The pinion of a robot's waist drive slides onto a keyed motor shaft and must be kept from creeping off it.
- Datum: the pinion's free end face.
- The pinion's bore is 35.02 mm, and its tooth roots lie on 53.8 mm.
- The shaft ends 11 mm inside the bore. It has an M8 thread, 20 mm deep.
- The gear room's floor is 9 mm from the datum, and nothing may touch it.
- The teeth are straight, so they give no steady end thrust. The part only holds the pinion against the collar at its other end, through starts, stops and reversals.
- It runs in grease at motor speed, up to 3,000 rpm, so it must sit centrally.
- One per robot, 300 a year.

With 9 mm to the floor, an ordinary screw head on top of a washer would hit it. I use a countersunk M8 screw, whose head disappears into a 17.9 mm countersink, and make the flange 6 mm thick. That leaves 3 mm free.

The flange is 44 mm in diameter. It bears on the pinion's face outside the 35 mm bore and stays inside the tooth roots. A spigot of 34.8 mm, 2 mm long, enters the bore and centres the washer. It ends 9 mm short of the shaft, so the screw's pull goes into the pinion and not into the shaft's end.

An M8 x 35 screw spans 17 mm to the shaft and has 18 mm of thread in it. It is set with thread-locking adhesive, so that the reversals don't work it loose.

The part is turned in C45 from bar and only oiled, since it lives in grease.

The part in build123d (millimetres):

```python
"""Pinion washer. z = 0 is its outer face, toward the gear room's floor; the pinion's free end face lies at z = -6."""

import math
from typing import NamedTuple
from build123d import *

STOCK = 3
LEAD, SEAL_LEAD = 1, 1.5  # lead-in chamfers: of bores and spigots, and of the steps that a seal enters
PITCH = {3: 0.5, 4: 0.7, 5: 0.8, 6: 1, 8: 1.25, 10: 1.5, 12: 1.75, 16: 2}
CLEAR = {3: 3.4, 4: 4.5, 5: 5.5, 6: 6.6, 8: 9, 10: 11, 12: 13.5, 16: 17.5, 20: 22}
HANGING = (Align.CENTER, Align.CENTER, Align.MAX)


def section(*corners):
    """Half of a round piece, (radius, z) or (radius, z, chamfer), to be revolved about Z."""
    with BuildSketch(Plane.XZ) as sketch:
        Polygon(*chamfered(corners), align=None)
    return sketch.sketch


def chamfered(corners):
    points = []
    for k, corner in enumerate(corners):
        if len(corner) == 2:
            points.append(corner)
            continue
        for other in (corners[k - 1], corners[(k + 1) % len(corners)]):
            share = corner[2] / math.dist(corner[:2], other[:2])
            points.append((corner[0] + (other[0] - corner[0]) * share, corner[1] + (other[1] - corner[1]) * share))
    return points


def top(z, x=0, y=0):
    return Plane((x, y, z), (1, 0, 0), (0, 0, 1))


def flipped(spots):
    """The same spots, seen from the other side of the piece."""
    return [(u, -v) for u, v in spots]


class Flat(NamedTuple):
    """A milled face: round (size a diameter) or oblong (size a pair); stock stands above it."""
    name: str
    face: Plane
    size: float | tuple
    stock: float = STOCK
    spots: list = [(0, 0)]
    corner: float = 12


class Bore(NamedTuple):
    """A stepped bore, (diameter, depth) from the mouth inward; grooves are (diameter, depth of the middle, width)."""
    name: str
    face: Plane
    steps: list
    spots: list = [(0, 0)]
    grooves: list = []
    lead: float = LEAD
    back: float = 0  # lead-in at the far end
    sealing: tuple = ()  # the further steps that a seal enters

    @property
    def wall(self):
        """(radius, depth) from the mouth inward."""
        corners, above = [], 0
        for k, (d, depth) in enumerate(self.steps):
            lead = SEAL_LEAD * (k in self.sealing) if k else self.lead
            corners += [(d / 2 + lead, above), (d / 2, above + lead), (d / 2, depth)]
            above = depth
        return list(dict.fromkeys(corners))

    @property
    def mouths(self):
        """Each step that has a lead-in, as a bore of its own."""
        return [self, *[Bore(self.name + ", sealing step", self.face.offset(-self.steps[k - 1][1]), self.steps[k:], self.spots, lead=SEAL_LEAD) for k in self.sealing]]

    @property
    def from_behind(self):
        """The far end's lead-in, as a bore of its own."""
        d, depth = self.steps[-1]
        return Bore(self.name, Plane(self.face.offset(-depth).origin, self.face.x_dir, -self.face.z_dir), [(d, self.back + 5)], flipped(self.spots), lead=self.back)


class Holes(NamedTuple):
    """Drilled holes. kind: "drill", "tap" or "ream"; seat: counterbore (diameter, depth); sink: countersink diameter."""
    name: str
    face: Plane
    spots: list
    d: float
    depth: float
    kind: str = "drill"
    through: bool = False
    seat: tuple = (0, 0)
    sink: float = 0
    pitch: float = 0

    @property
    def lead(self):
        return self.pitch or PITCH[self.d]

    @property
    def core(self):
        return round(self.d - self.lead + 0.01, 1)

    @property
    def drilled(self):
        return self.depth + (3 * self.lead if self.kind == "tap" and not self.through else 0)

    def places(self, lift=0):
        """Where the screws' heads bear."""
        return [self.face.location * Pos(u, v, lift - self.seat[1]) for u, v in self.spots]


def cutters(*features):
    """The metal that milled faces, bores and holes take away."""
    for f in features:
        with BuildPart() as cutter:
            if isinstance(f, Flat):
                with BuildSketch():
                    RectangleRounded(*f.size, f.corner) if isinstance(f.size, tuple) else Circle(f.size / 2)
                extrude(amount=f.stock + 1)
            elif isinstance(f, Bore):
                *wall, (r, depth) = f.wall
                revolve(section(*dict.fromkeys([(0, 0), *[(x, -z) for x, z in wall], (r, f.back - depth), (r + f.back, -depth), (0, -depth)])), Axis.Z)
                for d, middle, width in f.grooves:
                    with Locations((0, 0, -middle)):
                        Cylinder(d / 2, width)
            else:
                Cylinder(f.d / 2, f.depth, align=HANGING)
                if f.drilled > f.depth:
                    Cylinder(f.core / 2, f.drilled, align=HANGING)
                if f.seat[0]:
                    Cylinder(f.seat[0] / 2, f.seat[1], align=HANGING)
                if f.sink:
                    Cone(f.d / 2, f.sink / 2, (f.sink - f.d) / 2, align=HANGING)
        yield from (f.face.location * Pos(u, v) * cutter.part for u, v in f.spots)


def machine(*features):
    """Cuts the features, one after the other, out of the piece that is being built."""
    for feature in features:
        add(list(cutters(feature)), mode=Mode.SUBTRACT)


PINION_WASHER = 6
PINION_WASHER_PROFILE = [(0, 0), (22, 0, 1), (22, -PINION_WASHER), (17.4, -PINION_WASHER), (17.4, -PINION_WASHER - 2, 0.5), (0, -PINION_WASHER - 2)]
PINION_WASHER_BOLT = Holes("end screw", top(0), [(0, 0)], CLEAR[8], PINION_WASHER + 2, through=True, sink=17.9)

with BuildPart() as washer:
    revolve(section(*PINION_WASHER_PROFILE), Axis.Z)
    machine(PINION_WASHER_BOLT)

result = washer.part
```
